- First gear of a turntable drive, on the servo motor's upright shaft.
- Datum: the shaft's shoulder; heights upwards.
- Shaft: 22 mm, ending at 32 mm, with a 6 x 6 x 25 mm key centred at 16 mm. A washer and end screw clamp the gear against the shoulder.
- Mating wheel: 101 teeth, module 2, 20 degrees; its face runs from 13 to 31 mm, 122 mm from this axis.
- The motor is pushed up from below with this gear on, straight into mesh.
- Housing: a 54 mm pocket round the shaft, with its ceiling at 44 mm.
- Torque 17.3 N m at peak, reversing; 2,000 rpm; in grease.
- Tooth flanks can't be ground in this shop.
- One for each drive, 10 a year.

The centre distance leaves 2 x 122 / 2 - 101 = 21 teeth. Their tips are 46 mm across and clear the pocket by 4 mm.

Tooth force is 17.3 / 0.021 = 824 N. Over the wheel's 18 mm face that is about 70 MPa at the root. The 42CrMo4 is hobbed in the tempered state and nitrided afterwards, so no later quench distorts flanks that could not be corrected.

The toothed part is 22 mm wide, from 11 to 33 mm, and passes the wheel by 2 mm at each end. Its upper end has a 1.5 mm chamfer, because it enters the mesh blind. Below it a 36 mm hub reaches down to the shoulder. The hub is thinner than the 37 mm root circle, so the hob runs out freely, and it leaves 3.9 mm at the keyway's corners.

At 33 mm long, the gear stands 1 mm above the shaft's end, so the end screw clamps the gear and not the shaft.

The model, in CadQuery:

```python
"""Pinion."""

import math
import cadquery as cq

BREAK = 0.5
PRESSURE_ANGLE, BACKLASH = 20, 0.08
TOOTH_LEAD = 1.5  # on the ends that slide into mesh
WHEEL_MODULE = 2
PINION_TEETH = 21
PINION_W, PINION_HUB_D, PINION_HUB_L = 22, 36, 11
PINION_L = PINION_W + PINION_HUB_L
KEY_W = 6
KEY_HUB_DEPTH = 2.8
SHAFT_D = 22


def turned(*corners):
    """The solid that a closed outline of (radius, z) sweeps about Z."""
    return cq.Workplane("XZ").polyline(corners).close().revolve(360, (0, 0), (0, 1))


def gear_outline(module, teeth):
    """Involute teeth, one of them on +X."""
    pitch_r, angle = module * teeth / 2, math.radians(PRESSURE_ANGLE)
    base, root, tip = pitch_r * math.cos(angle), pitch_r - 1.25 * module, pitch_r + module

    def polar(r, a):
        return (r * math.cos(a), r * math.sin(a))

    def flank(r, side, turn):
        roll = math.acos(min(base / r, 1))
        half = (math.pi * module / 2 - BACKLASH) / (2 * pitch_r) + math.tan(angle) - angle - math.tan(roll) + roll
        return polar(r, turn + side * half)

    radii = [base + (tip - base) * (k / 4) ** 1.5 for k in range(5)]
    pitch = 2 * math.pi / teeth
    outline = cq.Workplane("XY").moveTo(*flank(root, -1, 0))
    for k in range(teeth):
        turn = k * pitch
        outline = (
            outline.lineTo(*flank(base, -1, turn))
            .spline([flank(r, -1, turn) for r in radii[1:]], includeCurrent=True)
            .threePointArc(polar(tip, turn), flank(tip, 1, turn))
            .spline([flank(r, 1, turn) for r in radii[-2::-1]], includeCurrent=True)
            .lineTo(*flank(root, 1, turn))
            .threePointArc(polar(root, turn + pitch / 2), flank(root, -1, turn + pitch))
        )
    return outline.close()


def tooth_lead(module, teeth, z):
    """What a chamfer takes off the teeth's upper ends."""
    tip = module * (teeth / 2 + 1)
    return turned((tip - 2 * TOOTH_LEAD, z + TOOTH_LEAD), (tip + TOOTH_LEAD, z - 2 * TOOTH_LEAD), (tip + TOOTH_LEAD, z + TOOTH_LEAD))


def keyway(bore, length):
    return cq.Workplane("XY").box(bore / 2 + KEY_HUB_DEPTH, KEY_W, length, centered=(False, True, False))


teeth = (
    gear_outline(WHEEL_MODULE, PINION_TEETH)
    .extrude(PINION_W)
    .translate((0, 0, PINION_HUB_L))
    .cut(tooth_lead(WHEEL_MODULE, PINION_TEETH, PINION_L))
)

pinion = (
    cq.Workplane("XY")
    .circle(PINION_HUB_D / 2)
    .extrude(PINION_HUB_L)
    .faces("<Z")
    .chamfer(BREAK)
    .union(teeth)
    .faces("<Z")
    .workplane(origin=(0, 0, 0))
    .cskHole(SHAFT_D, SHAFT_D + 2 * BREAK, 90)
    .cut(keyway(SHAFT_D, PINION_L))
)

result = pinion
```
